- Locates the sheet hood of a truck's cabin and takes one of its screws.
- Two people lower the hood, 42 kg, from above, and cannot see its lower edge well.
- The tab stands just inside the hood's wall: at the front on the cabin's deck, at the back on the top edge of a plate, level with the deck, that reaches 17 mm inward from the hood's wall. At the front the wall lies against it; at the back there is 5 mm of play.
- An M8 screw comes level through the wall, 75 above the deck, with up to 13 mm of thread.
- Somebody leaning on the hood may push the tab with 500 N at the screw's height.
- 48 a year, used in rain at times.

A hood put on by feel needs a lead-in, so the tab is tall and its top slopes away from the wall: 12 mm over the last 35 of its 120 height. The sheet can land that far out and still slide into place.

It is cut from 20 mm S355 plate as a flat profile 20 deep, then welded upright to the cabin on three sides. No bead lies on the side toward the wall, where it would hold the hood's lower edge off. The push of 500 N at 75 mm gives 37.5 N m. On a 20 × 20 section that is 28 MPa. At the back only 12 mm of the foot's depth is supported, and there it is 78 MPa.

The M8 thread runs through the full 20 mm depth at 75 height, below the ramp, where the face is still upright and the front wall can be drawn flat against it. It is tapped after welding. The same shape serves front and back.

The part in FreeCAD (millimetres):

```python
"""Hood tab, drawn lying down: Y points up, from the deck at y = 0. Its edge on x = 0 faces the hood's wall, which the ramp leads down."""

import FreeCAD as App
import Part
from FreeCAD import Vector

BODY_TOP = 590  # seam between lower body and hood
WEB = 20
TAB = (20, 120)
TAB_RAMP = (12, 35)
STRAP_Z = 665

deep, high = TAB
points = [(0, 0), (deep, 0), (deep, high), (TAB_RAMP[0], high), (0, high - TAB_RAMP[1])]
outline = Part.makePolygon([Vector(x, y, -WEB / 2) for x, y in points + points[:1]])
tab = Part.Face(outline).extrude(Vector(0, 0, WEB))
tab = tab.cut(Part.makeCylinder(8 / 2, deep, Vector(0, STRAP_Z - BODY_TOP, 0), Vector(1, 0, 0)))

result = tab
Part.show(result)
```
